- Three of these carry a motor and rotor, 0.12 kg in all, and keep their shaking at 100 Hz out of the case.
- Each sits in a Ø7.8 mm hole in a steel plate 1.2 mm thick. The plate's edge is 6 mm from the hole's centre.
- Each stands on a plastic spigot, Ø4.5 to 4.7 mm, between a Ø6.6 shoulder and a Ø8 washer, 9.6 mm apart. The plate lies midway.
- Below the plate, the motor's can passes 6.1 mm from the spigot's axis.
- Pulling the rotor off loads each with up to 10 N along the spigot.
- 5 to 40 °C, dry. 60,000 a year.

To keep 100 Hz out, the drive must sway far below it. I aim for some 3 N/mm sideways at each isolator: 9 N/mm under 0.12 kg gives 44 Hz. A plain solid bush of this size would be much stiffer, so the shape does the work.

The waist that holds the plate has a bore 0.8 mm clear of the spigot all round. Only two thin, tapered sleeves, 0.85 mm thick at their ends, touch it, one above and one below. The material is soft natural rubber, 30 Shore A. The stiffness is an estimate, to be measured.

A 1.2 mm groove between 10 mm rims grips the plate and clears the motor. The free length is 10.2 mm, so the washer squeezes it by 0.6 mm and it cannot rattle. The rims are 2 mm thick, to hold the plate when the rotor is pulled off. In rims as thin as the sleeves, 0.85 mm, 10 N round the Ø7.8 hole would give a shear of 0.48 MPa, more than this rubber's shear modulus of about 0.4 MPa. They would fold, and the plate would slip over the upper one, as the Ø6.6 shoulder is too small to stop it. At 2 mm the shear is 0.2 MPa. The price is a free length of 2.5 mm for each sleeve instead of 3.65 mm, and so some 3 N/mm at each isolator instead of 2. That puts the sway at 44 Hz instead of 36 Hz, still far below 100 Hz. Compression moulding suits it, as rubber this soft strips off the core despite the undercuts.

The model, in CadQuery:

```python
"""Isolator."""

import cadquery as cq

SPIGOT_D = 4.5
PLATE_T = 1.2
GROMMET_D = 10
GROOVE_D = 7.8
SLEEVE_L = 4.2
SLEEVE_T = 0.85
RIM_T = 2  # thinner rims would fold when the rotor is pulled off
SQUEEZE = 0.3


def turned(*points):
    """A solid of revolution about z from (radius, height) corners."""
    return cq.Workplane("XZ").polyline(points).close().revolve(360, (0, 0, 0), (0, 1, 0))


def make_isolator():
    """A grommet whose waist floats clear of the spigot between two thin, tapered sleeves."""
    bore, groove, rim, face = SPIGOT_D / 2, GROOVE_D / 2, GROMMET_D / 2, PLATE_T / 2
    end = face + SLEEVE_L + SQUEEZE
    half = (
        (groove, face),
        (rim, face),
        (rim, face + RIM_T),
        (groove, face + RIM_T),
        (bore + SLEEVE_T, end - 0.5),
        (bore + SLEEVE_T, end),
        (bore, end),
        (bore, end - 0.5),
        (groove - SLEEVE_T, face + RIM_T),
    )
    return turned(*[(r, face + z) for r, z in half], *[(r, face - z) for r, z in reversed(half)])


result = make_isolator()
```
